A glazing robot is steered by a handlebar behind its column, and this part joins the bar to the steering hub. Taking the steering axis and the hub's lower end as datum, the hub is 35 mm in diameter and 45 mm high, and the 22 mm bar runs crosswise 180 mm behind and 65 mm up. Two stop blocks on the column's cap, reaching 13 mm up, end the steering at 60° each way; at each lock a block's face is 5 mm from the plane through the axis and square to the bar, and its centre is 28 mm from the axis along that plane, toward the bar. The cap's top is 3 mm below the datum. Expect 200 N fore and aft on one grip, 250 mm from the middle, and 500 N of leaning weight; 120 a year, used outdoors.

An upright plate in the fore-and-aft plane joins hub and bar directly, and its own flanks can meet the stops. Blocks 5 mm off the plane call for 10 mm plate. I cut it by laser from S355 and weld it at both ends.

At the hub it is 42 mm high, just short of the hub's ends, which keeps the upright seams along both flanks on the hub. The 1 mm left below and 2 mm above are too little for a fillet across the plate's edges. Steering bends it the weak way: 200 N × 0.25 m = 50 N m on 700 mm³ is 71 MPa. Leaning adds 500 N × 0.163 m on 2,940 mm³, 28 MPa.

The lower edge runs level for about 21 mm behind the hub, 1 mm above its lower end, before it rises. This heel overlaps the blocks by 12 mm in height. The bar passes through a 22.3 mm hole with about 10 mm of metal behind it.

CAD program (FreeCAD, mm):

```python
"""Stem, drawn flat.

X points forward from the steering axis. Y is the height above the floor, so the hub's lower end is at Y = 1123.
Z is the plate's thickness, from its left flank to its right.
"""

import FreeCAD as App
import Part
from FreeCAD import Vector

CUT_PLAY = 0.3  # a bar in a laser-cut hole
STEER_HUB_D = 35
STEER_HUB_Z = 1123
STEER_HUB_H = 45
BAR_D = 22
BAR_AT = (-180, 1188)
STEM_T = 10


def plate(corners):
    points = [Vector(c[0], c[1], 0) for c in corners]
    solid = Part.Face(Part.makePolygon(points + points[:1])).extrude(Vector(0, 0, STEM_T))
    for x, y, *radius in corners:
        if radius:
            middle = Vector(x, y, STEM_T / 2)
            edges = [e for e in solid.Edges if e.CenterOfMass.distanceToPoint(middle) < 1e-3]
            solid = solid.makeFillet(radius[0], edges)
    return solid


(y, z), root, heel, top = BAR_AT, -STEER_HUB_D / 2, STEER_HUB_Z + 1, STEER_HUB_Z + STEER_HUB_H - 2
stem = plate([(root, heel), (root, top), (y - 21, z + 24, 19), (y - 21, z - 19, 19), (root - 25, heel, 30)])
stem = stem.cut(Part.makeCylinder((BAR_D + CUT_PLAY) / 2, STEM_T + 2, Vector(y, z, -1)))

result = stem
Part.show(result)
```
